A lifting plate in a transport vehicle must be sensed just before it reaches either end of its travel, by two M8 x 1 inductive sensors with a range of 4 mm, and this part holds them. Measured from the steel chassis plate it stands on, the 12 mm thick lifting plate spans 167 to 179 mm at its lowest and 227 to 239 mm at its highest, and each sensor should respond 1 mm before that. The part's centre line is 18 mm outside the plate's edge, the sensors' faces belong 2.5 mm from that edge, 276 mm of height is free, the vehicle brakes at up to 4.1 m/s², and 50 are needed a year.

The sensors need fixed heights and an adjustable gap. I put them straight into threads through the post: screwing a sensor in or out sets its 2.5 mm, and a lock nut holds it.

The lower sensor sits at 168 mm, 1 mm above the plate's underside at its lowest. The upper one sits at 238 mm, 1 mm below the plate's top at its highest.

A 20 mm square steel bar suits this. It gives each M8 x 1 thread 20 mm of length, with 6 mm of steel on either side, and its near face stays 8 mm clear of the moving plate. It is sawn to 260 mm, drilled and tapped, then welded to the chassis, so no bracket can slip and shift the switching points.

It stands free at the top. That is stiff enough: at 4.1 m/s² its own 0.82 kg bends it by about 0.003 mm.

The part in OpenSCAD (millimetres):

```openscad
// Sensor post.

$fn = 96;

BODY_Z = 25;
CHASSIS_T = 8;
UPRIGHT = 20;
CHASSIS_TOP = BODY_Z + CHASSIS_T;
LIFT_DOWN = 28;
LIFT_UP = 32;
CARRIAGE_Z = 228;
CARRIAGE_T = 12;
CARRIAGE_TOP = CARRIAGE_Z + CARRIAGE_T;
OVERRUN = 1;
SENSOR_SEATS = [
    CARRIAGE_Z - LIFT_DOWN + OVERRUN - CHASSIS_TOP,
    CARRIAGE_TOP + LIFT_UP - OVERRUN - CHASSIS_TOP
];
SENSOR_POST_L = 260;
SENSOR_D = 8;
eps = 0.01;

module drill(seats, d, depth) {
    for (z = seats)
        translate([0, 0, z])
            rotate([0, 90, 0])
                cylinder(d = d, h = depth + 2 * eps, center = true);
}

difference() {
    translate([-UPRIGHT / 2, -UPRIGHT / 2, 0])
        cube([UPRIGHT, UPRIGHT, SENSOR_POST_L]);
    drill(SENSOR_SEATS, SENSOR_D, UPRIGHT);
}
```
